- It carries the rotor and propeller of a drone motor.
- Datum: the motor's foot, z up.
- Two bearings with 5 mm bores sit at z 1.5 to 6.5 and 17 to 22. Their inner rings are 6.9 mm outside. The shaft must enter by hand, so that no fitting force crosses the balls.
- The rotor bell has a 6 mm bore from z 25 to 30 and must run true.
- A propeller with a 5 mm bore and a 9 mm hub sits on the bell at z 30. An M5 flange nut, 7 mm high, clamps it.
- At the foot, an M3x6 screw and a 0.5 mm washer hold the shaft down against 26.5 N of thrust, at up to 13,000 rpm. Between the washer and the lower bearing lies an O-ring, 5 mm inside and 1 mm thick. A gap of 0.75 mm squeezes it, so that it preloads both bearings.
- Outdoor air, no seals.
- 8,000 a year.

The nut's clamping force must not reach the bearings. The shaft therefore has an 8 mm collar under the bell, and nut, hub, bell and collar close the force among themselves. The collar narrows to 6.6 mm where it rests on the upper bearing, so it touches only the inner ring.

The journal is 4.99 mm, which slides in by hand. The bell's seat is 6.03 mm, a press fit of 0.03 mm. Above it the shaft is 5 mm, with M5 over the last 10 mm. It ends at z 46.5, just above the nut.

The foot is tapped M3, 6.5 mm deep. The wall there is 1 mm, and thrust loads it with 26.5 / 12.5 = 2 MPa.

Hardened 420 stainless resists wear and damp. The shaft is turned from both ends with stock on the fits, hardened, then ground, because hardening moves the metal.

The part in build123d (millimetres):

```python
"""Motor shaft."""

import math
from build123d import *

SEAT_Z = 30
MOTOR_H = 46.5
BEARING_H = 5
BEARING_ZS = (1.5, 17)
TUBE_TOP = BEARING_ZS[1] + BEARING_H
BELL_ROOF = 25
BELL_BORE = 6
SHAFT_D = 5
SHAFT_FOOT = 0.75
COLLAR_D = 8
COLLAR_NOSE_D = 6.6
SHAFT_TAPPED, SHAFT_DRILLED = 6.5, 8.5
PRESS = 0.03
BEARING_SLIP = 0.01
LEAD_IN = 0.3


def tapped_m3(thread, drilled):
    """The room of a blind M3 hole that goes up from z = 0."""
    core = 2.5 / 2
    with BuildPart(mode=Mode.PRIVATE) as room:
        with BuildSketch(Plane.XZ):
            Polygon((0, 0), (1.5, 0), (1.5, thread), (core, thread), (core, drilled), (0, drilled + core / math.tan(math.radians(59))), align=None)
        revolve(axis=Axis.Z)
    return room.part


SHAFT_R, HUB_SEAT_R, HUB_SEAT_TOP, COLLAR_Z = SHAFT_D / 2, (BELL_BORE + PRESS) / 2, SEAT_Z - 0.5, TUBE_TOP + 0.6
JOURNAL_R = (SHAFT_D - BEARING_SLIP) / 2
SHAFT_OUTSIDE = [(SHAFT_R - LEAD_IN, SHAFT_FOOT), (JOURNAL_R, SHAFT_FOOT + LEAD_IN), (JOURNAL_R, TUBE_TOP),
                 (COLLAR_NOSE_D / 2, TUBE_TOP), (COLLAR_D / 2, COLLAR_Z), (COLLAR_D / 2, BELL_ROOF),
                 (HUB_SEAT_R, BELL_ROOF), (HUB_SEAT_R, HUB_SEAT_TOP - 0.5), (SHAFT_R, HUB_SEAT_TOP), (SHAFT_R, MOTOR_H - 0.6), (SHAFT_R - 0.6, MOTOR_H)]

hole = tapped_m3(SHAFT_TAPPED, SHAFT_DRILLED)
with BuildPart() as shaft:
    with BuildSketch(Plane.XZ):
        Polygon((0, SHAFT_FOOT), *SHAFT_OUTSIDE, (0, MOTOR_H), align=None)
    revolve(axis=Axis.Z)
    with Locations((0, 0, SHAFT_FOOT)):
        add(hole, mode=Mode.SUBTRACT)

result = shaft.part
```
